This hub joins a motor's rotor and an encoder ring to a hollow steel shaft of 30 mm that positions a robot arm 600 mm long, so no play is allowed between them; the peak torque is 9 N m. Measured up from the hub's lower end, a bearing of 50 mm bore sits at 15 to 22 mm, a wave spring of 55.5 mm outside diameter presses up from 22 to 24.8 mm with 120 N, the rotor of 72 mm bore lies at 34 to 63 mm, and the shaft's shoulder rests on the hub at 75 mm. The shaft, bored 18 mm, is a tight fit only from 40 to 75 mm; below that it measures 29.96 mm and is free in the hub. The encoder ring slips over the 50 mm journal and takes four M3 screws on a 43 mm circle. An 8 mm key sets the angle. We need 200 a year.

A key alone would fail here: 0.02 mm of play at 15 mm radius becomes 0.8 mm at the end of the arm. The hub is therefore shrunk onto the shaft with 0.05 mm of interference, and the key only sets the angle. The grip is estimated at 100 N m, against 9 N m needed.

I choose 7075 because it is light and strong enough for the shrink stress beside the keyway. It also opens easily: 100 K of heat widens the 30 mm bore by 0.07 mm.

The outside is a row of turned steps: a 49.98 mm journal that slides in the bearing, a shoulder for the spring, a 77 mm collar under the rotor and a 71.96 mm seat for bonding it. Above the rotor a 48 mm boss leaves 5.7 mm over the broached keyway.

CAD program (OpenSCAD, mm):

```openscad
// Inner hub. Shrunk onto the inner shaft, so that there is no play between encoder and arm; the key only clocks it.
//
// z = 0 lies 12 mm below the hub's lower end.

$fn = 192;
eps = 0.01;

PITCH = 0.5;  // M3
EDGE = 0.5;
LEAD_IN = 0.3;
PILOT_PLAY = 0.04;
PRESS = 0.02;
WEB_Z = [20, 34];
STATOR_Z = 48;
JOURNAL_END = 12;
RING_PCD = 43;
MOTOR_STACK = 25;
MOTOR_BORE = 72;
WEB_BEARING = [50, 65, 7];
SHOULDER_BEARING = [30, 42, 7];
WAVE_OD = 55.5;
WAVE_H = 2.8;
ROTOR_SHOULDER_R = 38.5;
HUB_TOP = 87;
HUB_BOSS = 48;
INNER_KEY = [8, 7, 25];
RING_TAP = 7;

// Blind thread going up from z = 0, with the core hole two pitches deeper.
module tapped(m, depth) {
    translate([0, 0, -eps]) {
        cylinder(d = m, h = depth + eps);
        cylinder(d = m - PITCH, h = depth + 2 * PITCH + eps);
    }
}

function rz(p) = [p[0], p[1]];
function toward(a, b, distance) = a + distance * (b - a) / norm(b - a);

// A turned outline of [r, z] corners; a third number chamfers that corner.
function broken(profile) =
    let (n = len(profile))
    [for (i = [0 : n - 1])
        let (
            corner = profile[i],
            before = rz(profile[(i + n - 1) % n]),
            after = rz(profile[(i + 1) % n])
        )
        each len(corner) == 3
            ? [toward(rz(corner), before, corner[2]), toward(rz(corner), after, corner[2])]
            : [corner]
    ];

INNER_KEYWAY = 18.3;
ROTOR_Z = [STATOR_Z - 2, STATOR_Z + MOTOR_STACK + 2];

// The hub's lower part, up from the encoder's end: journal, spring's shoulder, rotor's shoulder and seat.
//
// The journal slides in the web bearing; a wave spring lifts the shaft against its upper bearing and so preloads both.
function rotor_end(bore) =
    let (
        journal = (WEB_BEARING[0] - PRESS) / 2,
        seat = (MOTOR_BORE - PILOT_PLAY) / 2,
        spring = WEB_Z[1] + WAVE_H
    )
    [
        [bore / 2, JOURNAL_END, LEAD_IN],
        [journal, JOURNAL_END, EDGE],
        [journal, spring],
        [WAVE_OD / 2, spring],
        [WAVE_OD / 2, ROTOR_Z[0] - 3],
        [ROTOR_SHOULDER_R, ROTOR_Z[0] - 3],
        [ROTOR_SHOULDER_R, ROTOR_Z[0]],
        [seat, ROTOR_Z[0]],
        [seat, ROTOR_Z[1], EDGE]
    ];

inner_hub_profile = concat(rotor_end(SHOULDER_BEARING[0]), [
    [HUB_BOSS / 2, ROTOR_Z[1]],
    [HUB_BOSS / 2, HUB_TOP, EDGE],
    [SHOULDER_BEARING[0] / 2, HUB_TOP, EDGE]
]);

module hub() {
    difference() {
        rotate_extrude() polygon(broken(inner_hub_profile));

        translate([0, -INNER_KEY[0] / 2, 0])
            cube([INNER_KEYWAY, INNER_KEY[0], HUB_TOP + eps]);

        for (az = [45 : 90 : 315])
            rotate([0, 0, az])
                translate([RING_PCD / 2, 0, JOURNAL_END])
                    tapped(3, RING_TAP);
    }
}

hub();
```
